Pool steps, ladders and hands must not strike the starboard propeller of a floating robot from the side or from below. Taking the propeller's axis as y (outboard) and z (up) zero, and the line of the hull's two fixing screws as x zero (astern), the propeller has a radius of 26.5 mm and lies at x 7 to 36. The hull offers seats for 2.9 mm thread-forming screws, facing down at z 34, y −27 and 17; two narrow pads at z 34, y −32, x −10 to −5.5 and 12 to 16.5; and an upright slot at x 4.7 to 18.3, y 31 to 35, z 39 to 54. The piece stays in sun and in salted or chlorinated water, and 20,000 are needed a year.

A closed strap round the propeller is stiffer than an open hook of the same section, so the guard is a loop, 32 mm wide and about 2.5 mm thick, with two ears running forward from its flat top to the hull's seats. It clears the blades by over 2.7 mm. It runs from x 5 to 37, past both ends of the propeller. A loop only as wide as the horn would end at x 18 and the propeller at x 36, so a finger or the edge of a step could still reach the turning blades from the side or from below in those 18 mm. The horn stays 13 mm wide for its slot. From x 18, where the horn ends, the loop's draft turns and thins the wall astern, as the tool would otherwise catch behind the horn.

Two screws alone would take a sideways knock in bending at thin ears. The outer leg therefore runs on upward as a horn into the hull's slot, and the inner ear has a web under it; one pad backs this ear, the other the loop beside it.

ASA stands the sun, and injection moulding makes loop, horn and ears in one shot. Faces along x, the horn's top end too, have about 0.6 degrees of draft, so the tool opens fore and aft; the screw holes run across that direction. Without it, the horn's top end would drag on the tool.

The model, in FreeCAD:

```python
"""Starboard guard. x points astern, y outboard and z up, as in the brief, whose zero lies here at x 97, y 133, z 52."""

import math
import FreeCAD as App
import Part
from FreeCAD import Vector

CLEAR_D = 3.4
DRIVE_Y = 133
GUARD_X, GUARD_T, GUARD_Z, GUARD_HALF, GUARD_R, GUARD_HORN = (102, 115), 2.5, (20, 86), (30.4, 33.6), 12, 106
GUARD_SCREWS, GUARD_TOE, GUARD_WEB = [(97, 106), (97, 150)], 87, (101, 77.5)
GUARD_END = 134  # the loop runs on past the propeller's end at 133; the horn keeps to GUARD_X


def slope(angle):
    return math.tan(math.radians(angle))


def outline(points, radii=None):
    """A closed flat wire through points, its corners rounded by radii."""
    points, edges, ends = [Vector(*p) for p in points], [], []
    for k, (p, r) in enumerate(zip(points, radii or [0] * len(points))):
        if not r:
            ends.append((p, p, p, 0))
            continue
        a = (points[k - 1] - p).normalize()
        b = (points[(k + 1) % len(points)] - p).normalize()
        half = a.getAngle(b) / 2
        crown = p + (a + b).normalize() * (r / math.sin(half) - r)
        ends.append((p + a * (r / math.tan(half)), crown, p + b * (r / math.tan(half)), r))
    for (start, crown, end, r), following in zip(ends, ends[1:] + ends[:1]):
        if r:
            edges.append(Part.Arc(start, crown, end).toShape())
        edges.append(Part.LineSegment(end, following[0]).toShape())
    return Part.Wire(edges)


def tongue(root, tip, y, half, z0, z1):
    """A flat lug along x, drafted toward its tip."""
    def section(x, d):
        return outline([(x, y - half + d, z0 + d), (x, y + half - d, z0 + d), (x, y + half - d, z1 - d), (x, y - half + d, z1 - d)])

    return Part.makeLoft([section(root, 0), section(tip, abs(tip - root) * slope(0.55))], True, True)


def hole(x, y, z0, z1, d):
    return Part.makeCylinder(d / 2, abs(z1 - z0), Vector(x, y, min(z0, z1)))


def guard_loop(x, inset, horn=()):
    """The loop's section at x; the points of a horn go in at its outer top corner."""
    low, top = GUARD_Z[0] + inset, GUARD_Z[1] - inset
    half = [h - inset for h in GUARD_HALF]
    corner = 1.5 * (inset > 1)
    points = [(x, DRIVE_Y - half[0], low), (x, DRIVE_Y + half[0], low), (x, DRIVE_Y + half[1], top), *horn, (x, DRIVE_Y - half[1], top)]
    return outline(points, [GUARD_R - inset, GUARD_R - inset, corner] + [0] * len(horn) + [corner])


def make_starboard_guard():
    (front, back), draft = GUARD_X, (GUARD_X[1] - GUARD_X[0]) * slope(0.6)
    thinning = (GUARD_END - back) * slope(0.6)
    lean = (GUARD_HALF[1] - GUARD_HALF[0]) / (GUARD_Z[1] - GUARD_Z[0])

    def horn(x, d):
        corners = ((GUARD_HORN - draft - d, d), (GUARD_HORN - draft - d, GUARD_T - d), (GUARD_Z[1] - d, GUARD_T - d))
        return [(x, DRIVE_Y + GUARD_HALF[1] + (z - GUARD_Z[1]) * lean - t, z) for z, t in corners]

    # the tool parts at the horn's after face: the loop's wall thickens up to there and thins astern of it
    fore = Part.makeLoft([guard_loop(front, 0, horn(front, 0)), guard_loop(back, -draft, horn(back, -draft))], True, True)
    aft = Part.makeLoft([guard_loop(back, -draft), guard_loop(GUARD_END, thinning - draft)], True, True)
    opening = Part.makeLoft([guard_loop(front, GUARD_T), guard_loop(back, GUARD_T + draft), guard_loop(GUARD_END, GUARD_T + draft - thinning)], True, True)
    guard = fore.fuse([aft], 1e-7).cut([opening], 1e-7)

    # a knock goes through the outer leg's horn into the hull's slot, and through the inner leg's webbed ear and the loop beside it into two pads
    (_, inner), (x, outer), under = *GUARD_SCREWS, GUARD_Z[1] - GUARD_T
    ear = tongue(front, GUARD_TOE, inner - 0.7, 5.6, under, GUARD_Z[1])
    web = tongue(front, GUARD_TOE, GUARD_WEB[0], 1, GUARD_WEB[1], under + 1)
    lugs = [ear.fuse(web).removeSplitter(), tongue(front, x - 5, outer, 5, under, GUARD_Z[1])]
    lugs = [lug.cut(hole(*at, GUARD_Z[1] + 1, under - 1, CLEAR_D)) for lug, at in zip(lugs, GUARD_SCREWS)]
    return guard.fuse([lug.Solids[0] for lug in lugs], 1e-7)


result = make_starboard_guard()
Part.show(result)
```
